This is the open base of a hand-carried household box, used indoors with shampoo about; it holds at least 6 litres and 50 N. From the centre of the table plane (x right, y back, z up), a lid rests on its rim at z 139.5. The lid's skirt, 296 × 196 mm inside and stepped in 7.5 mm over the front's middle 76 mm, reaches down to z 133, but for a gap 33.3 mm wide and 5 mm high at x ±90, at the back, which clears the hinges. The lid turns on 4 mm pins at x ±90, y 104, z 133, each free over 33.6 mm, and pulls each up with 13 N; at 110° open, tails 18.6 mm either side of each pin's middle must stop 3.3 mm in front of the axis. A 75 mm wide latch, pivoted at y −98, z 144.5, pulls up with 28 N through a shelf 19.7 mm from its pivot, tilted 16°. A loose tray, whose 186 mm deep foot reaches from x −143 to 41, and to 66 at the front, seats at z 104.8; the foot is notched 5.6 mm deep over the front's middle 90 mm, to clear the step there. We need 100,000 a year.

Hooks, catch and a deep shell in one piece, at this volume, mean injection moulding. Impact-grade polypropylene resists shampoo and lets the hooks spring. Walls are 1.8 mm with at least 1° of draft, and the tub holds 6.8 litres.

The walls step out near the top, which leaves a 3.8 mm ledge for the tray. Four kerbs, 2 mm high, stand inside the tray's foot, so the long walls cannot spread far.

Each hook is 32 mm wide, with a 4.3 mm bore and a 3.4 mm throat. It opens downward, because the lid pulls its pin up into the closed side. Stops beside it meet the tails.

The catch crosses the front bay. Its round lip lies 10° behind the latch's pivot, less than the shelf's 16°, so the load draws the latch shut. The lip turns down and leaves the tool along the pull; only the hooks' bores need side cores.

The model, in FreeCAD:

```python
"""Tub."""

import FreeCAD as App
import Part
from FreeCAD import Vector
from math import asin, atan2, copysign, cos, radians, sin, sqrt, tan

LENGTH, WIDTH, CORNER_R, END_BOW = 300, 200, 35, 2.5
BAY_X, BAY_DEPTH, BAY_SLANT, BAY_R = 38, 7.5, 75, (0.5, 5.2)  # the bay in the front that takes the latch
WALL = 1.8
RIB = 1.3
DRAFT = 1
PIN_D, PLAY, THROAT = 4, 0.3, 3.4  # hinge and latch pins, and the hooks and clips that snap over them
BORE_R = (PIN_D + PLAY) / 2
BASE_INSET, BASE_R = 10.2, 6
BAND_Z, BAND_INSET, BAND_R = 103, 4.6, 2
SEAM_Z, RIM_Z, RIM_INSET = 129.5, 139.5, 2.3
PANEL = (40, 22, (2, 16))  # the bay runs on down the front: half width, slant, radii
LEDGE_Z = BAND_Z + WALL
FOOT_H, FOOT_W, DIMPLE_R, DIMPLE_H = 1, 1.5, 12, 1  # standing rim, and the dimple that keeps the gate off the table
KERB_FRONT_X, KERB_BACK_X, KERB_L, KERB_W, KERB_H = 57, 28, 8, 1, 2  # kerbs on the ledge, inside the tray's foot
LID_Z = 133
HINGE_X = 90
HINGE_Y = WIDTH / 2 + 4
HOOK_W = 32
HOOK_T = 2.2
HOOK_DROP = 6.2
HOOK_GAP = 0.8
LUG_W = 3.6
STOP_Y = 3.3
STOP_DROP = 7.2
STOP_W = 2.4
LUG_X = (HOOK_W + LUG_W) / 2 + HOOK_GAP
LATCH_Y, LATCH_Z = -98, 144.5
CATCH_R, CATCH_ANGLE, CATCH_T, RAMP_PITCH, RAMP_H = 18.8, 10, 1.6, 20, 2.7  # the catch's round lip, and the ramps on top of it
CATCH_Y, CATCH_Z = CATCH_R * sin(radians(CATCH_ANGLE)), -CATCH_R * cos(radians(CATCH_ANGLE))


def run(height, angle=DRAFT):
    """How far a face that leans by angle moves over height."""
    return height * tan(radians(angle))


def between(z0, lower, z1, upper):
    """A straight-sided solid from one outline up to another."""
    wires = [lower.translated(Vector(0, 0, z0)), upper.translated(Vector(0, 0, z1))]
    return Part.makeLoft(wires, True, True)


def rectangle(x, y, length, width):
    """A rectangle centred on x, y."""
    x0, x1, y0, y1 = x - length / 2, x + length / 2, y - width / 2, y + width / 2
    return Part.makePolygon([Vector(x0, y0, 0), Vector(x1, y0, 0), Vector(x1, y1, 0), Vector(x0, y1, 0), Vector(x0, y0, 0)])


def block(x, y, z, length, width, height, taper=DRAFT):
    """A block that narrows away from z; a negative height goes down."""
    narrowing = 2 * run(abs(height), taper)
    return between(z, rectangle(x, y, length, width), z + height, rectangle(x, y, length - narrowing, width - narrowing))


def prism(points, x, length):
    """A polygon of y, z points, extruded along X from x."""
    corners = [Vector(x, y, z) for y, z in points]
    return Part.Face(Part.makePolygon(corners + corners[:1])).extrude(Vector(length, 0, 0))


def fillet_bottom(solid, radius):
    """Round the edges of the lowest face."""
    bottom = min(solid.Faces, key=lambda face: face.CenterOfMass.z)
    return solid.makeFillet(radius, bottom.Edges)


def fillet_at(solid, point, radius):
    """Round the edge whose middle is nearest to point."""
    edge = min(solid.Edges, key=lambda e: e.CenterOfMass.distanceToPoint(point))
    return solid.makeFillet(radius, [edge])


def tangent_arc(edge, end):
    """An arc that carries on smoothly from edge to end."""
    start = edge.valueAt(edge.LastParameter)
    tangent = edge.tangentAt(edge.LastParameter)
    length = (end - start).Length
    chord = (end - start) * (1 / length)
    middle = start + (tangent + chord) * (length / (2 * (1 + tangent.dot(chord))))
    return Part.Arc(start, middle, end).toShape()


def plan(inset, bay, half=BAY_X, slant=BAY_SLANT, radii=BAY_R, lean=0):
    """The box's outline set in by inset, with the front bay set in by bay, and all of it then set in by lean."""
    x, y = LENGTH / 2, WIDTH / 2
    end_r = (y - CORNER_R) ** 2 / (2 * END_BOW)
    inset += lean

    # The bay's floor and sides, and how far its fillets reach along them
    depth = BAY_DEPTH + bay
    side = atan2(depth + 0.1, run(depth, 90 - slant))
    floor_x, floor_y = half + run(bay, slant / 2) + lean * tan(side / 2), depth + lean - y
    mouth_x, mouth_y = floor_x + (floor_y + y - inset) / tan(side), inset - y
    floor_t = (radii[0] + bay + lean) * tan(side / 2)
    mouth_t = (radii[1] - bay - lean) * tan(side / 2)
    side_x0, side_y0 = floor_x + floor_t * cos(side), floor_y - floor_t * sin(side)
    side_x1, side_y1 = mouth_x - mouth_t * cos(side), mouth_y + mouth_t * sin(side)

    # The bowed ends and the round corners
    corner_x = x - end_r + sqrt((end_r - CORNER_R) ** 2 - (y - CORNER_R) ** 2)
    end_angle = asin((y - CORNER_R) / (end_r - CORNER_R))
    end_x = x - end_r + (end_r - inset) * cos(end_angle)
    end_y = (end_r - inset) * sin(end_angle)

    right = [
        Vector(floor_x - floor_t, floor_y, 0),
        Vector(side_x0, side_y0, 0),
        Vector(side_x1, side_y1, 0),
        Vector(mouth_x + mouth_t, mouth_y, 0),
        Vector(corner_x, mouth_y, 0),
        Vector(end_x, -end_y, 0),
        Vector(end_x, end_y, 0),
        Vector(corner_x, y - inset, 0),
    ]
    left = [Vector(-p.x, p.y, 0) for p in reversed(right)]
    points = left[-1:] + right + left[:-1]

    # Each side of the outline, and the round that leads on to the next
    edges = []
    for i in range(0, len(points), 2):
        start, end, following = points[i], points[i + 1], points[(i + 2) % len(points)]
        if start.x == end.x:  # a bowed end
            edge = Part.Arc(start, Vector(copysign(x - inset, start.x), 0, 0), end).toShape()
        else:
            edge = Part.LineSegment(start, end).toShape()
        edges += [edge, tangent_arc(edge, following)]
    return Part.Wire(edges)


def bay_at(z):
    """How far the tub's front panel is set in at height z."""
    return RIM_INSET + run(SEAM_Z - z)


def tub_body(t):
    """The tub without its fittings, t under its outer skin."""
    step, seam = BAND_Z + t, RIM_INSET + t
    neck, foot = step + BAND_R, FOOT_H + t
    rim = seam + run(RIM_Z - SEAM_Z) * (1 - 2 * t / WALL)  # the rim thins from both sides
    band = between(step, plan(BAND_INSET + t, bay_at(step) + t), SEAM_Z, plan(seam, seam))
    band = fillet_bottom(band, max(BAND_R - t, 0.5))
    inset, bay = BASE_INSET - run(neck) + t, bay_at(neck) + t
    body = between(foot, plan(inset, bay, *PANEL, lean=run(neck - foot)), neck, plan(inset, bay, *PANEL))
    body = fillet_bottom(body, BASE_R - t)
    body = body.cut(Part.makeCone(DIMPLE_R, DIMPLE_R / 2, DIMPLE_H, Vector(0, 0, foot)))
    return body.fuse(band).fuse(between(SEAM_Z, plan(seam, seam), RIM_Z, plan(rim, rim)))


def hinge_hook():
    """The tub's half of a hinge, about its axis."""
    out, root = BORE_R + HOOK_T, WIDTH / 2 - BAND_INSET - HINGE_Y
    seam, tip = SEAM_Z - LID_Z, THROAT - BORE_R
    # A ring on an arm, open downward: the carried load pulls the pin into its closed side, and the lid's flange swings round it
    hook = prism(
        [(-out, 0), (-out - 0.1, seam), (root, seam), (root, -HOOK_DROP - 0.2), (-BORE_R - 0.1, -HOOK_DROP), (-BORE_R, 0)],
        -HOOK_W / 2, HOOK_W,
    )
    hook = fillet_at(hook, Vector(0, -out - 0.1, seam), 0.6)
    hook = fillet_at(hook, Vector(0, -BORE_R - 0.1, -HOOK_DROP), HOOK_T)
    ring = Part.makeCylinder(out, HOOK_W, Vector(HOOK_W / 2, 0, 0), Vector(-1, 0, 0))
    bore = Part.makeCylinder(BORE_R, HOOK_W, Vector(HOOK_W / 2, 0, 0), Vector(-1, 0, 0))
    mouth = prism(
        [(-BORE_R, 0), (-BORE_R - 0.1, -HOOK_DROP), (out, -HOOK_DROP), (out, seam), (BORE_R + 0.1, seam), (tip, -BORE_R), (tip, 0)],
        -HOOK_W / 2, HOOK_W,
    )
    hook = hook.fuse(ring).cut(bore).cut(mouth)
    # Ribs tie the ring and its arm to the wall
    middle = (root - STOP_Y) / 2
    pitch = HOOK_W / 2 - RIB
    ribs = [
        block(x, middle, seam, RIB, -STOP_Y - root, height, DRAFT / 2)
        for x in (-pitch, 0, pitch)
        for height in (STOP_DROP, -STOP_DROP)
    ]
    # A stop for the tail of each of the lid's lugs
    stops = [block(x, middle, seam, STOP_W, -STOP_Y - root, -STOP_DROP, DRAFT / 2) for x in (-LUG_X, LUG_X)]
    return hook.multiFuse(ribs + stops)


panel_y = BAY_DEPTH + RIM_INSET - WIDTH / 2
lip_y, lip_z = LATCH_Y + CATCH_Y, LATCH_Z + CATCH_Z

# Kerbs, by which the tray ties the long walls together
y = WIDTH / 2 - BASE_INSET + run(LEDGE_Z) - WALL + KERB_W / 2 + 0.1
room = tub_body(WALL)
for kerb_x, kerb_y in [(-KERB_FRONT_X, -y), (KERB_FRONT_X, -y), (-KERB_BACK_X, y), (KERB_BACK_X, y)]:
    room = room.cut(block(kerb_x, kerb_y, LEDGE_Z, KERB_L, KERB_W, KERB_H))

# Ramps on the catch turn a hanging latch's lower edge outward as the lid comes down
ramp_y0, ramp_y1 = lip_y - CATCH_T / 2, panel_y + WALL / 2
above = prism(
    [
        (ramp_y0 - 1, SEAM_Z - 1),
        (ramp_y0 + RAMP_H + 1, SEAM_Z + RAMP_H + 1),
        (ramp_y0 - 1, SEAM_Z + RAMP_H + 1),
    ],
    -LENGTH / 2, LENGTH,
)
ramps = [
    block(i * RAMP_PITCH, (ramp_y0 + ramp_y1) / 2, SEAM_Z, RIB, ramp_y1 - ramp_y0, RAMP_H).cut(above)
    for i in (-1.5, -0.5, 0.5, 1.5)
]

# Catch: a ledge across the bay with a lip that turns down
catch_x = BAY_X + RIM_INSET + WALL
lip = Part.Arc(
    Vector(-catch_x, lip_y - CATCH_T / 2, lip_z),
    Vector(-catch_x, lip_y, lip_z - CATCH_T / 2),
    Vector(-catch_x, lip_y + CATCH_T / 2, lip_z),
).toShape()
ledge = Part.makePolygon([
    Vector(-catch_x, lip_y + CATCH_T / 2, lip_z),
    Vector(-catch_x, lip_y + CATCH_T / 2, SEAM_Z - WALL),
    Vector(-catch_x, panel_y + WALL / 2, SEAM_Z - WALL),
    Vector(-catch_x, panel_y + WALL / 2, SEAM_Z),
    Vector(-catch_x, lip_y - CATCH_T / 2, SEAM_Z),
    Vector(-catch_x, lip_y - CATCH_T / 2, lip_z),
])
catch = Part.Face(Part.Wire([lip] + ledge.Edges)).extrude(Vector(2 * catch_x, 0, 0))

tub = tub_body(0).multiFuse(ramps).fuse(catch)
for x in (-HINGE_X, HINGE_X):
    tub = tub.fuse(hinge_hook().translated(Vector(x, HINGE_Y, LID_Z)))
tub = tub.cut(room)

# Standing rim
inset, bay = BASE_INSET + BASE_R + 0.2, bay_at(0) + BASE_R + 0.2
standing_rim = Part.Face(plan(inset, bay, *PANEL)).extrude(Vector(0, 0, FOOT_H))
standing_rim = standing_rim.cut(Part.Face(plan(inset + FOOT_W, bay + FOOT_W, *PANEL)).extrude(Vector(0, 0, FOOT_H)))
tub = tub.fuse(standing_rim)

result = tub.removeSplitter()
Part.show(result)
```
